A gas spring balances a small lifting door inside a painted sheet-steel hood, and its lower end needs a seat on the wall. The spring pushes with 40 N, parallel to the wall and straight down on this seat. It ends in a ball stud with an M8 thread 14 mm long. The stud's shoulder must sit 31 mm from the wall's inner face, with the thread pointing at the wall, and the ball's centre is 13 mm further out. A self-locking nut, 9.2 mm high and 13 mm across flats, goes on from the wall side and has to be reached with a spanner. A corner post stands 48 mm to one side of the stud's axis; the other side is free. The air is damp. Build quantity: 40 a year.

The seat has to stand off the wall and leave room behind it for the nut. A strip folded to a Z does both. It is DC01, 3 mm thick and 30 mm wide, laser-cut, welded to the wall and coated with the hood.

The seat lies 31 mm from the wall on its outer side and has a 9 mm hole for the M8 stud. Behind it 28 mm stay open for nut and spanner. The web stands 25 mm from the hole, on the side away from the post, and a 26 mm foot gives length to weld.

The load is small. The spring's 40 N acts 44 mm from the wall, 1.8 N m, and bends the web across its 30 mm width: 1,760 / 450 mm³ = 4 MPa. The 25 mm offset also twists it by 1 N m, about 11 MPa. The 14 mm stud passes 3 mm of sheet and leaves 11 mm for the nut.

CAD program (OpenSCAD, mm):

```openscad
// Wall bracket. The origin lies on the stud's axis, on the seat's outer face;
// z points to the wall, whose inner face is at z = 31, and x away from the post.

$fn = 96;

SHEET = 2;
STRUT_OFF = 33;
BRACKET_W = 30;
BRACKET_T = 3;
BRACKET_FOOT = 26;
BRACKET_WALL = [25, STRUT_OFF - SHEET];  // reach and depth
CLEAR_M8 = 9;  // ISO 273
eps = 0.01;

function arc(centre, radius, from, to, steps = $fn / 4) = [
    for (i = [0 : steps])
        let (a = from + (to - from) * i / steps)
        centre + radius * [cos(a), sin(a)]
];

// Section of the folded strip; bend: the inside radius in thicknesses.
module folded_section(reach, depth, thickness, bend = 1) {
    inside = thickness * bend;
    outside = thickness * (bend + 1);
    start = -BRACKET_W / 2;
    end = reach + BRACKET_FOOT;
    lower = [reach + thickness / 2 - outside, outside];
    upper = [reach - thickness / 2 + outside, depth - outside];

    polygon(concat(
        [[start, 0]],
        arc(lower, outside, -90, 0),
        arc(upper, inside, 180, 90),
        [[end, depth - thickness], [end, depth]],
        arc(upper, outside, 90, 180),
        arc(lower, inside, 0, -90),
        [[start, thickness]]
    ));
}

module cranked_strip(reach, depth, length = BRACKET_W) {
    rotate([90, 0, 0])
        linear_extrude(height = length, center = true)
            folded_section(reach, depth, BRACKET_T);
}

module spring_bracket(reach, depth) {
    difference() {
        cranked_strip(reach, depth);
        translate([0, 0, -eps])
            cylinder(d = CLEAR_M8, h = BRACKET_T + 2 * eps);
    }
}

spring_bracket(BRACKET_WALL[0], BRACKET_WALL[1]);
```
